In each pole of a 160 A breaker the incoming copper strap is folded into a loop, and the fixed contact sits on the loop's upper leg. That leg is held at one end only. Something must carry it when the moving contact lands and presses with 16.5 N, and when a 35 kA fault drives the contacts apart. It must not conduct, or current would skip the loop.

The loop, measured from the inner face of the fold and the top of the lower leg:
- strap 18 mm wide and 3 mm thick, in a bed 18.5 mm wide
- underside of the upper leg at 10 mm
- upright riser opposite the fold, its inner face at 16.5 mm
- free end of the upper leg at 14.5 mm, so 2 mm short of the riser
- a fibre sheet starts 12 mm up, just beyond that free end
- inside corners rounded to 3 mm
- contact centred at 7.5 mm, 8 mm long

The part slides in from the side. Arcs burn just above. Make it for 600,000 a year, in moulds without slides.

A block that fills the loop carries the upper leg directly on the lower one. It is compression moulded in BMC, which insulates and does not melt so close to the arc.

The block is 10 mm high at its middle, so it touches both legs, and its flat top lies under the whole contact. It is 16.1 mm long, 0.2 mm short of the copper at each end, so it slides in. Three of its corners are cut off by 3 x 2 mm to clear the strap's rounded bends.

At the riser a lip 1.6 mm thick stands up 2 mm beside the leg's free end. It keeps the end from touching the riser, which would let the current bypass the loop. The lip stops level with the underside of the fibre sheet.

The mould parts at mid-width, and both halves have 0.6° of draft. Two 4 mm holes from each side core the block down to a 2 mm web. They leave walls of about 2.5 to 3 mm, which cure more evenly than a solid lump.

CAD program (FreeCAD, mm):

```python
"""Contact support. Fills the strap's loop under the fixed contact; its length lies along x, its height along y.
The inner face of the fold is at x = 33, the top of the lower leg at y = 11, and mid-width at z = 0."""

from math import radians, tan
import FreeCAD as App
import Part
from FreeCAD import Vector

DRAFT = 0.6
PLAY = 0.2
STRAP_T = 3
STRAP_W = 18
PAD_Z = 23
DROP_Y = 51
FOLD_Y = 31.5
LOOP_Z = 8
LINE_END = 47.5
FIXED_Z = 24


def post(places, d, z0, z1, slope=DRAFT):
    """Round bosses or cored holes, d across at z0."""
    d1 = d - 2 * abs(z1 - z0) * tan(radians(slope))
    return [Part.makeCone(d / 2, d1 / 2, abs(z1 - z0), Vector(x, y, z0), Vector(0, 0, z1 - z0)) for x, y in places]


def drafted(points, height, slope=DRAFT):
    """Solid on a counterclockwise outline, drawn in by the slope; inside corners open into cones."""
    inset = height * tan(radians(slope))
    up = Vector(0, 0, 1)
    base = [Vector(x, y, 0) for x, y in points]
    count = len(base)
    normals = [up.cross(base[(i + 1) % count] - base[i]).normalize() for i in range(count)]

    starts, ends, arcs, faces = [], [], {}, []
    for i, p in enumerate(base):
        n0, n1 = normals[i - 1], normals[i]
        top = p + up * height
        if n0.cross(n1).z < 0:  # inside corner
            a, b = top + n0 * inset, top + n1 * inset
            middle = top + (n0 + n1).normalize() * inset
            arcs[i] = Part.Arc(a, middle, b).toShape()
            faces.append(Part.LineSegment(p, b).toShape().revolve(p, up, 90))
        else:
            a = b = top + (n0 + n1) * (inset / (1 + n0.dot(n1)))
        ends.append(a)
        starts.append(b)

    rim = []
    for i in range(count):
        j = (i + 1) % count
        if i in arcs:
            rim.append(arcs[i])
        rim.append(Part.LineSegment(starts[i], ends[j]).toShape())
        faces.append(Part.Face(Part.makePolygon([base[i], base[j], ends[j], starts[i], base[i]])))
    faces.append(Part.Face(Part.makePolygon(base + base[:1])))
    faces.append(Part.Face(Part.Wire(rim)))
    return Part.Solid(Part.Shell(faces))


y0, y1, z0, z1 = FOLD_Y + STRAP_T / 2 + PLAY, DROP_Y - STRAP_T / 2 - PLAY, LOOP_Z + STRAP_T, FIXED_Z - STRAP_T
block = drafted([(y0, z0 + 2), (y0 + STRAP_T, z0), (y1 - STRAP_T, z0), (y1, z0 + 2), (y1, PAD_Z), (LINE_END + PLAY, PAD_Z),
                 (LINE_END + PLAY, z1), (y0 + STRAP_T, z1), (y0, z1 - 2)], STRAP_W / 2)
for core in post([((y0 + y1) / 2 + y, (z0 + z1) / 2) for y in (-3.5, 3.5)], 4, STRAP_W / 2, 1):  # coring
    block = block.cut(core)
block = block.fuse(block.mirror(Vector(0, 0, 0), Vector(0, 0, 1))).removeSplitter()

result = block
Part.show(result)
```
